The hand controller of an ankle exerciser needs six keys and four light signals that a patient can find without looking closely. Design the one piece that does both, between the circuit board and the case lid.

Heights are from the board's top face, positions from the middle of the key field.

- Lid: underside at 6.9 mm, 3 mm thick.
- Key holes in it: 10.6 mm in diameter, at x = −17, 0 and 17, y = ±9.
- Light holes: 3.4 mm, at y = 0, x = ±4.25 and ±12.75.
- Under each key stands a push switch 5 mm high; under each light hole, a lamp 1.5 mm high.
- Screw posts leave 60 mm free in x; the board is 44 mm in y.

Finger pressure only. Sweaty hands and disinfectant wipes. 2,000 a year.

Keys that spring back, seal against wipes and pass light can all be one pressed piece of translucent silicone.

A 1.2 mm web lies against the lid's underside. A rim 2 mm wide and 7.2 mm high, 50 × 38 mm over the outside, stands on the board, so the closed case holds the pad without fasteners. A rim of 6.9 mm would only just fill the space between board and lid: nothing would press the web to the lid, and liquid that enters round the keys could creep out over the rim and down to the board. So the rim is 0.3 mm longer at its foot, and the closed case squeezes it by 4%. It is drawn unsqueezed, with its foot 0.3 mm below the board's top face; all other heights are those in the closed case.

The keys are 10 mm in diameter, with 0.3 mm of play all round, and stand 2.5 mm above the lid with edges rounded to 1.2 mm. Below each, a 5 mm stem ends at 5.4 mm, which leaves 0.4 mm over the switch so that no key is pressed at rest.

Four 3 mm stems start at the lamps' tops and end flush with the lid's outside at 9.9 mm. They carry the light up through the holes. The mould parts at the web's underside, and every feature draws straight up or down. The keys' feel should be tried on a first sample.

CAD program (FreeCAD, mm):

```python
"""Keypad."""

import FreeCAD as App
import Part
from FreeCAD import Vector

BOARD_T = 1.6
LID_HEIGHT = 11
LID_TOP = 3
KEY_BOARD_Z = -0.5
KEY_D, KEY_PITCH, KEY_RISE, KEYPAD_SIZE, KEYPAD_T, SWITCH_HEIGHT, KEY_GAP = 10, (17, 18), 2.5, (50, 38), 1.2, 5, 0.4
LAMP_D, LAMP_PITCH, LAMP_HEIGHT = 3, 8.5, 1.5  # four colour lamps show mode, speed and the two set limits
KEYPAD_HEIGHT = LID_HEIGHT - LID_TOP - KEY_BOARD_Z - BOARD_T
RIM_SQUEEZE = 0.3  # the free rim reaches so far below the board's top face; the closed case squeezes it, which presses the web to the lid
NEAR, FAR = -1, 1
SIDES = (NEAR, FAR)


def keys():
    return [(x * KEY_PITCH[0], y * KEY_PITCH[1] / 2) for x in (-1, 0, 1) for y in SIDES]


def lamps():
    return [((k - 1.5) * LAMP_PITCH, 0) for k in range(4)]


def rounded_box(length, width, height, radius, z):
    """A box centred on the z axis, with its base at z and its upright edges rounded."""
    box = Part.makeBox(length, width, height, Vector(-length / 2, -width / 2, z))
    upright = [e for e in box.Edges if e.BoundBox.ZLength > height / 2]
    return box.makeFillet(radius, upright)


def make_keypad():
    """Six keys on a web, which its rim holds between the board and the lid; each rests over a tactile switch. The silicone is translucent, and four stems lead the lamps' light up."""
    top = KEYPAD_HEIGHT
    keypad = rounded_box(*KEYPAD_SIZE, top + RIM_SQUEEZE, 4, -RIM_SQUEEZE)
    keypad = keypad.cut(rounded_box(KEYPAD_SIZE[0] - 4, KEYPAD_SIZE[1] - 4, top + RIM_SQUEEZE - KEYPAD_T, 2, -RIM_SQUEEZE))
    parts = []
    for x, y in keys():
        key = Part.makeCylinder(KEY_D / 2, LID_TOP + KEY_RISE, Vector(x, y, top))
        rim = [e for e in key.Edges if e.BoundBox.ZMin > top + LID_TOP]
        parts.append(key.makeFillet(1.2, rim))
        stud = top - SWITCH_HEIGHT - KEY_GAP
        parts.append(Part.makeCylinder(2.5, stud, Vector(x, y, top - stud)))
    for x, y in lamps():
        parts.append(Part.makeCylinder(LAMP_D / 2, top + LID_TOP - LAMP_HEIGHT, Vector(x, y, LAMP_HEIGHT)))
    return keypad.multiFuse(parts).removeSplitter()


result = make_keypad()
Part.show(result)
```
